- Gear that tilts the camera under a drone.
- Datum: the outer face of the bearing plate. The tilt shaft, 4.99 mm across, stands 12 mm out of it. It has a flat 0.5 mm deep and 4.5 mm long, centred 9 mm out.
- The pinion has 28 teeth of module 1, lies from 2 to 6 mm out, and its axis is 35 mm away.
- Torque: 0.46 N m steady with the heaviest camera, 1.66 N m at the servo's peak. Travel is 110°.
- Play between the teeth shows in the picture.
- The wheel goes on last, from outside, and must come off again.
- Yearly need: 400.

A distance of 35 mm to a 28-tooth pinion fixes the wheel at 42 teeth. The blank is turned from 6061-T6 and reamed to 5 mm, then hobbed on that bore so that the teeth run true. Thinning them by only 0.03 mm keeps the play small.

The face is 4 mm wide, like the pinion's. At the servo's peak each tooth carries 1.66/0.021 = 79 N. A 6.8 mm collar lengthens the bore toward the bearing plate, and the teeth run 2 mm off it.

The 13 mm hub runs out to the shaft's end. Its M3 set screw is centred 9 mm out, on the flat, so a key reaches it over the teeth. The screw is the most loaded point: 0.46 N m acts on half of its 2 mm tip, about 460 N. The servo's peak makes that 1,660 N, so its hold is to be tested.

Six 8 mm holes lighten the web and leave 2.75 mm under the tooth roots.

The model, in build123d:

```python
"""Pitch wheel."""

import math
from build123d import *

UP = (Align.CENTER, Align.CENTER, Align.MIN)
M3 = 3
LEAD_IN = 0.3
PIVOT_BEARING = (5, 11, 5)
SHOULDER_D = 6.8
MODULE = 1
WHEEL_TEETH = 42
BACKLASH = 0.03
GEAR_Z, GEAR_W, WHEEL_HUB, WHEEL_L, WHEEL_HOLES = 2, 4, 13, 12, (6, 8, 26)  # holes: count, diameter, circle
WHEEL_SCREW_Z = (GEAR_Z + GEAR_W + WHEEL_L) / 2


def polar(r, angle):
    return r * math.cos(math.radians(angle)), r * math.sin(math.radians(angle))


def gear_outline(teeth):
    """Involute teeth of 20 degrees, one of them on +x."""
    pitch, pressure = MODULE * teeth / 2, math.radians(20)
    base, root, tip = pitch * math.cos(pressure), pitch - 1.25 * MODULE, pitch + MODULE
    involute = lambda angle: math.tan(angle) - angle
    half = lambda r: math.degrees((math.pi * MODULE / 2 - BACKLASH) / (2 * pitch) + involute(pressure) - involute(math.acos(min(base / r, 1))))
    radii = [root + (tip - root) * i / 4 for i in range(5)]
    with BuildSketch() as outline:
        with BuildLine():
            for k in range(teeth):
                at = 360 * k / teeth
                Spline(*[polar(r, at - half(r)) for r in radii])
                RadiusArc(polar(tip, at - half(tip)), polar(tip, at + half(tip)), -tip)
                Spline(*[polar(r, at + half(r)) for r in radii[::-1]])
                RadiusArc(polar(root, at + half(root)), polar(root, at + 360 / teeth - half(root)), -root)
        make_face()
    return outline.sketch


teeth = gear_outline(WHEEL_TEETH)
with BuildPart() as part:
    extrude(Pos(0, 0, GEAR_Z) * teeth, amount=GEAR_W)
    Cylinder(SHOULDER_D / 2, GEAR_Z, align=UP)
    with Locations((0, 0, GEAR_Z)):
        Cylinder(WHEEL_HUB / 2, WHEEL_L - GEAR_Z, align=UP)
    Hole(PIVOT_BEARING[0] / 2)
    chamfer(part.edges().filter_by(GeomType.CIRCLE).group_by(SortBy.RADIUS)[0], LEAD_IN)
    with PolarLocations(WHEEL_HOLES[2] / 2, WHEEL_HOLES[0]):
        Hole(WHEEL_HOLES[1] / 2)
    with Locations(Plane((0, 0, WHEEL_SCREW_Z), z_dir=(0, 1, 0))):
        Cylinder(M3 / 2, WHEEL_HUB, align=UP, mode=Mode.SUBTRACT)

result = part.part
```
